The front of a weatherproof camera pod holds the window, the wiper's motor and the camera's carrier.

Datum: outer face z = 0, on the pod's axis; y up, seen from the front.
- Pod tube: 98 x 85 mm, corner radius 7, wall 3, with M4 threads at (±41, ±34.5). A gasket lies between, 1 mm thick when clamped.
- Window: glass 46 x 3 mm on the axis, bonded, flush. The lens behind it is 36 mm across. Heater leads leave at x = -19.
- Wiper motor: axis at (34, 24), from behind, with a 6 mm long M8 nose, a 3 mm shaft and a 3 x 10 x 4 shaft seal.
- Wiper stops: two 3 x 10 mm pins, 10 mm from that axis. The wiper's finger is 7 mm wide, parks along -x and sweeps 70 degrees downward. It must stop 2 degrees beyond each end.
- Camera carrier: M3 screws from behind at (±27, -16).
- Rain, IP55; 150 a year.

So many seats at different depths on one plate call for milling, from 6061, with a powder coat over it. The threads, the seal's pocket and the pins' holes are masked, since a coat of 0.1 mm would spoil their fits.

The plate is 8 mm thick. On its back a 2 mm register passes the gasket and enters the tube by 1 mm. With 0.3 mm of play a side it only guides the plate on; the M4 screws centre it, with 0.25 mm a side in their 4.5 mm holes. At the wiper's axis this makes 10 mm, just what the parts there need: 4 for the seal's pocket in front and 6 for the M8 thread behind.

The window lies in a 47 mm recess, 3 deep, so water finds no step. The opening behind it is 38 mm, which clears the lens and leaves the glass a 4 mm ledge. A 5 mm notch in the ledge lets the heater's leads through.

Finger and pin together are 10 mm wide, so at a radius of 10 they touch 30 degrees apart. With the 2 degrees added, the pins stand at 148 and 282 degrees from +x. Their holes are blind, as are the M3 threads, so the pod stays shut. The M4 screw heads sink 4 mm into the face.

The model, in CadQuery:

```python
"""Zoom face."""

import math
import cadquery as cq


def cos(degrees):
    return math.cos(math.radians(degrees))


def sin(degrees):
    return math.sin(math.radians(degrees))


def polar(radius, degrees):
    return radius * cos(degrees), radius * sin(degrees)


def corners(x, y):
    return [(x, y), (-x, y), (-x, -y), (x, -y)]


POD_W = 98
POD_H = 85
POD_R = 7
BASE_T = 10
REGISTER_PLAY = 0.3
POD_WALL = 3
POD_PORTS = corners(41, 34.5)
POD_PLATE_T = 8
ZOOM_WINDOW = 46
WINDOW_T = 3
WINDOW_LAP = 4
LEAD_NOTCH = 5
SLED_SCREWS = [(27, -16), (-27, -16)]
WIPER_AT, WIPER_SWEEP, WIPER_OVERRUN = (34, 24), 70, 2
WIPER_RANGE = [-WIPER_OVERRUN, WIPER_SWEEP + WIPER_OVERRUN]
WIPER_FINGER = (12, 7)
WIPER_PIN, WIPER_PIN_R = (3, 10), 10  # the hub's finger meets a pin at each end of the range
WIPER_PINS = [polar(WIPER_PIN_R, 180 + end + math.copysign(math.degrees(math.asin((WIPER_FINGER[1] + WIPER_PIN[0]) / 2 / WIPER_PIN_R)), end)) for end in WIPER_RANGE]
WIPER_SEAL = (3, 10, 4)
PITCH = {2: 0.4, 2.5: 0.45, 3: 0.5, 4: 0.7, 5: 0.8, 6: 1, 8: 1.25, 10: 1.5, 12: 1.75}  # ISO 261, coarse
CLEAR = {2: 2.4, 3: 3.4, 4: 4.5, 5: 5.5, 6: 6.6, 8: 9}  # ISO 273, medium


def pod_inside(height, play=0):
    """The inside of an extrusion that has a screw port in each corner."""
    w, h = POD_W - 2 * (POD_WALL + play), POD_H - 2 * (POD_WALL + play)
    x, y = POD_PORTS[0][0] - 5 - play, POD_PORTS[0][1] - 5 - play
    return (
        cq.Workplane("XY", origin=(0, 0, -BASE_T))
        .rect(w, 2 * y)
        .extrude(height)
        .union(cq.Workplane("XY", origin=(0, 0, -BASE_T)).rect(2 * x, h).extrude(height))
        .edges("|Z")
        .filter(lambda e: abs(e.Center().x) < x + 1 and abs(e.Center().y) < y + 1)
        .fillet(5 + play)
        .edges("|Z and (<X or >X or <Y or >Y)")
        .fillet(1.2)
    )


def pod_plate():
    """Its outer face is z = 0; a register on its back enters the tube."""
    return (
        cq.Workplane("XY")
        .rect(POD_W, POD_H)
        .extrude(-POD_PLATE_T)
        .edges("|Z")
        .fillet(POD_R)
        .union(pod_inside(BASE_T - POD_PLATE_T, REGISTER_PLAY))
        .pushPoints(POD_PORTS)
        .cboreHole(CLEAR[4], 8, 4)
    )


def lead_notch(d, side):
    """Where the leads of a window's heater leave: toward -x if side is 1, toward +x if it is -1."""
    return -side * (d / 2 - WINDOW_LAP), 0


def tapped(places, d, depth):
    """Blind threads, drilled three pitches deeper."""
    back = cq.Workplane("XY", origin=(0, 0, -BASE_T)).pushPoints(places)
    thread = back.circle(d / 2).extrude(depth)
    drill = back.circle(round(d - PITCH[d], 1) / 2).extrude(depth + 3 * PITCH[d])
    return thread.union(drill)


# window seat
face = (
    pod_plate()
    .pushPoints([(0, 0)])
    .cboreHole(ZOOM_WINDOW - 2 * WINDOW_LAP, ZOOM_WINDOW + 1, WINDOW_T)
    .pushPoints([lead_notch(ZOOM_WINDOW, 1)])
    .hole(LEAD_NOTCH)
    .cut(tapped(SLED_SCREWS, 3, 5))
)

# wiper
pins = [(WIPER_AT[0] + x, WIPER_AT[1] + y) for x, y in WIPER_PINS]
d, length = WIPER_PIN
face = (
    face.pushPoints([WIPER_AT])
    .hole(8)  # M8 for the wiper motor's nose
    .pushPoints([WIPER_AT])
    .cskHole(WIPER_SEAL[1], WIPER_SEAL[1] + 2 * 0.3, 90, depth=WIPER_SEAL[2])
    .pushPoints(pins)
    .cskHole(d, d + 2 * 0.3, 90, depth=length / 2)  # reamed blind, so that the pod stays shut
    .pushPoints(pins)
    .hole(d - 0.2, depth=length / 2 + 1.5)
)

result = face
```
